A robot's mist head needs an open basin for 1.8 kg of peroxide solution, 40 mm deep over nine ultrasonic elements that run at about 50 °C. Measured from the floor's underside, on the axis: an M40 threaded pipe comes up the middle with a nut, and a metal plate of 104 mm radius supports the floor. The elements have 25 mm threaded bodies and 34 mm flanges, at radius 82, every 40 degrees from 0. At radius 48 sit three 12 mm hose fittings, at 126, 165 and 205 degrees, and a 16 mm probe boss at 270. Overhead is a dome, inside radius 307, centred 194 mm below the datum. It carries a foam strip, 10 wide and 8 thick, 30 degrees off the axis, and the basin must seal on it against 100 Pa of mist. The head's inside radius is 177 mm. 200 a year.

HDPE stands peroxide and lets the hose fittings be spin-welded. At 200 a year the basin is thermoformed with a 3 mm wall, then routed and drilled.

The floor is flat out to a radius of about 102 mm, since the element flanges reach 99. HDPE creeps when warm, so the floor relies on the metal plate beneath for its load. The wall leans outward by 21 degrees, which frees it from the tool.

At the top the rim folds over and slopes down at 30 degrees, parallel to the dome where the foam sits. Its flat is about 13 mm wide for the 10 mm strip, and it is trimmed at radius 156. The gap to the dome is 5.4 mm, so the 8 mm foam is squeezed by a third on paper. Rim and dome will both give a little, so the seal must be checked on the first article.

The part in build123d (millimetres):

```python
"""Basin. The floor's underside, the brief's datum, lies at z = 1577; bearings are degrees from -y toward +x."""

import math
from build123d import *

WALL = 3  # all formed shells
DOME_R = 310
DOME_CENTRE_Z = 1383
FOAM_LEFT = 0.67  # of its thickness, wherever foam is squeezed
BASIN_Z = 1577
BASIN_R = 156
RIM_ANGLE = 30
ELEMENT_R = 82
BASIN_PORT_R, BASIN_PORTS = 48, {"feed": 126, "return": 165, "overflow": 205, "probe": 270}


def at(bearing, out, z=0, across=0):
    """A place on a bearing; its -y points outward."""
    return Rot(0, 0, bearing) * Pos(across, -out, z)


def spot(bearing, out, across=0):
    return tuple(at(bearing, out, 0, across).position)[:2]


def ring_of(count, r, first=0):
    return [spot(first + 360 / count * k, r) for k in range(count)]


def outline(*corners):
    """A face through corners (x, y), or (x, y, radius) where one is rounded."""
    points, edges, ends = [Vector(c[0], c[1]) for c in corners], [], []
    for k, corner in enumerate(corners):
        p, radius = points[k], corner[2] if len(corner) > 2 else 0
        a, b = (points[k - 1] - p).normalized(), (points[(k + 1) % len(points)] - p).normalized()
        half = math.radians(a.get_angle(b)) / 2
        reach = radius / math.tan(half)
        ends.append((p + a * reach, p + (a + b).normalized() * radius * (1 / math.sin(half) - 1) if radius else None, p + b * reach))
    for k, (start, middle, end) in enumerate(ends):
        if (start - ends[k - 1][2]).length > 1e-6:
            edges.append(Edge.make_line(ends[k - 1][2], start))
        if middle is not None:
            edges.append(Edge.make_three_point_arc(start, middle, end))
    face = Face(Wire(edges))
    return face if face.normal_at().Z > 0 else -face


def beside(corners, distance):
    """An open run of corners moved to its left, with its radii kept concentric."""
    points = [Vector(c[0], c[1]) for c in corners]
    ways = [(b - a).normalized() for a, b in zip(points, points[1:])]
    moved = []
    for corner, p, a, b in zip(corners, points, ways[:1] + ways, ways + ways[-1:]):
        left = Vector(-a.Y - b.Y, a.X + b.X) / (1 + a.dot(b))
        radius = corner[2] - math.copysign(1, a.cross(b).Z) * distance if len(corner) > 2 else 0
        moved.append(((p + left * distance).X, (p + left * distance).Y, max(radius, 0)))
    return moved


def turned(*corners):
    """A body of revolution about z through corners (r, z) or (r, z, radius)."""
    with BuildPart() as body:
        revolve(Plane.XZ * outline(*corners), Axis.Z)
    return body.part


def spun_wall(corners, thickness=WALL):
    """A shell of revolution whose wall lies to the left of the corners."""
    return turned(*corners, *beside(corners, thickness)[::-1])


def holes(d, places):
    """Through holes in the sketch that is being drawn."""
    with Locations(*places):
        Circle(d / 2, mode=Mode.SUBTRACT)


def under_dome(gap, along):
    """A corner (r, z) beside the dome's inner face, where the basin seals on it."""
    p = (Rot(0, 0, -RIM_ANGLE) * Pos(along, DOME_R - WALL - gap)).position
    return p.X, DOME_CENTRE_Z + p.Y


TAPE_T = 8
RIM_GAP = TAPE_T * FOAM_LEFT + WALL
BASIN = ((0, BASIN_Z), (112, BASIN_Z, 15), (*under_dome(RIM_GAP, -12), 4), under_dome(RIM_GAP, 22))
NUT_THREAD, PORT_D, BOSS_D, ELEMENT_THREAD = 40, 12, 16, 25
ELEMENTS = ring_of(9, ELEMENT_R)


def port_size(name):
    return BOSS_D if name == "probe" else PORT_D


with BuildPart() as basin:
    add(spun_wall(BASIN))
    with BuildSketch(Plane.XY.offset(BASIN_Z)):
        Circle(BASIN_R)
        holes(NUT_THREAD + 0.5, [(0, 0)])
        holes(ELEMENT_THREAD + 0.5, ELEMENTS)
        for name, a in BASIN_PORTS.items():
            holes(port_size(name), [spot(a, BASIN_PORT_R)])
    extrude(amount=80, mode=Mode.INTERSECT)

result = basin.part
```
